Please design the closure for the underside of a robot's cast base. Above it lie the waist reducer's screws and the lines that run to the hollow waist. It keeps dirt out and stray lines in, and must come off for work on those screws. It carries nothing but its own weight and a resting cable.

Take the waist axis and the mounting plane as datum. The seat is a flat face 8 mm above the mounting plane, round an opening 620 mm in diameter. It has six M6 threads, 12 mm deep, on a 650 mm circle, the first at 30° and then every 60°. The base's four feet come in to 359 mm from the axis. Nothing may stand below the mounting plane, since the base is set down on a flat steel top. The hall is dusty and hosed down. We build 1,000 a year.

With hardly any load, the 8 mm of height decides the design. I use a flat disc of 3.04 mm S235 sheet, held by M6 button-head screws. Sheet and head take 3.04 + 3.3 = 6.3 mm, so about 1.7 mm stays free above the mounting plane.

The disc is 680 mm across. It laps the 620 mm opening by 30 mm all round and stays 19 mm clear of the feet. Six 7 mm holes on the 650 mm circle give each M6 screw half a millimetre of play to every side, and leave 11.5 mm of metal to the rim.

Laser cutting makes outline and holes in one pass and needs no tooling. A fold or rim would only eat up height. Powder coating protects the plate in the wet hall.

CAD program (build123d, mm):

```python
"""Bottom plate. Its origin is on the waist axis, on the face that meets the base, 8 mm above the mounting plane; z points down."""

import math
from collections import namedtuple
from build123d import *

def polar(radius, angle):
    return radius * math.cos(math.radians(angle)), radius * math.sin(math.radians(angle))


FLIP = Rot(180, 0, 0)


def down(x, y, z):
    return Pos(x, y, z) * FLIP


def around(at, circle, angles):
    return [at * Pos(*polar(circle / 2, angle)) for angle in angles]


def spaced(count, first=0):
    return [first + 360 * k / count for k in range(count)]


def spun(points):
    """A solid about z through the points (radius, z)."""
    return Solid.revolve(Face(Wire.make_polygon([(r, 0, z) for r, z in points])), 360, Axis.Z)


def drills(holes):
    """What the drills and taps take out."""
    cutters = []
    for hole in holes:
        r = hole.d / 2
        mouth = [(hole.tap / 2, 0.5), (hole.tap / 2, -hole.tap_depth), (r, -hole.tap_depth)] if hole.tap else [(r, 0.5)]
        cutters.append(hole.at * spun([(0, 0.5), *mouth, (r, -hole.depth), (0, -hole.depth - 0.6 * r)]))
    return cutters


def belt(circles):
    """The outline that runs anticlockwise round circles (x, y, radius); a negative radius is a hollow corner."""
    pairs = list(zip(circles, [*circles[1:], circles[0]]))
    normals = [math.atan2(b[1] - a[1], b[0] - a[0]) - math.acos((a[2] - b[2]) / math.dist(a[:2], b[:2])) for a, b in pairs]
    edges = []

    def on(circle, angle):
        return circle[0] + circle[2] * math.cos(angle), circle[1] + circle[2] * math.sin(angle)

    for k, (a, b) in enumerate(pairs):
        start, end = normals[k - 1], normals[k]
        if a[2]:
            turn = (end - start) % math.copysign(math.tau, a[2])
            edges.append(Edge.make_three_point_arc(on(a, start), on(a, start + turn / 2), on(a, end)))
        edges.append(Edge.make_line(on(a, end), on(b, end)))
    return Wire(edges)


BASE_FOOT = 8
BOTTOM_SCREWS = around(down(0, 0, BASE_FOOT), 650, spaced(6, 30))
Plate = namedtuple("Plate", "thickness outline holes windows drilled", defaults=((), (), ()))
SHEET = 3.04


def seen_from(origin, places, d):
    """Holes of diameter d at the places, in the flat of a plate that lies at origin."""
    return [(*tuple((origin.inverse() * at).position)[:2], d) for at in places]


def blank(piece):
    with BuildSketch() as sketch:
        add(Face(belt(piece.outline) if len(piece.outline) > 1 else Wire.make_circle(piece.outline[0][2])))
        for x, y, d in piece.holes:
            with Locations((x, y)):
                Circle(d / 2, mode=Mode.SUBTRACT)
        for x, y, width, height, radius in piece.windows:
            with Locations((x, y)):
                RectangleRounded(width, height, radius, mode=Mode.SUBTRACT)
    return sketch.sketch


BOTTOM_PLATE_AT = down(0, 0, BASE_FOOT)
BOTTOM_PLATE = Plate(SHEET, [(0, 0, 340)], seen_from(BOTTOM_PLATE_AT, BOTTOM_SCREWS, 7))


def on(origin, places):
    return [origin * at for at in places]


piece = BOTTOM_PLATE

with BuildPart() as part:
    extrude(blank(piece), amount=piece.thickness)
    if piece.drilled:
        add(drills(piece.drilled), mode=Mode.SUBTRACT)

result = part.part
```
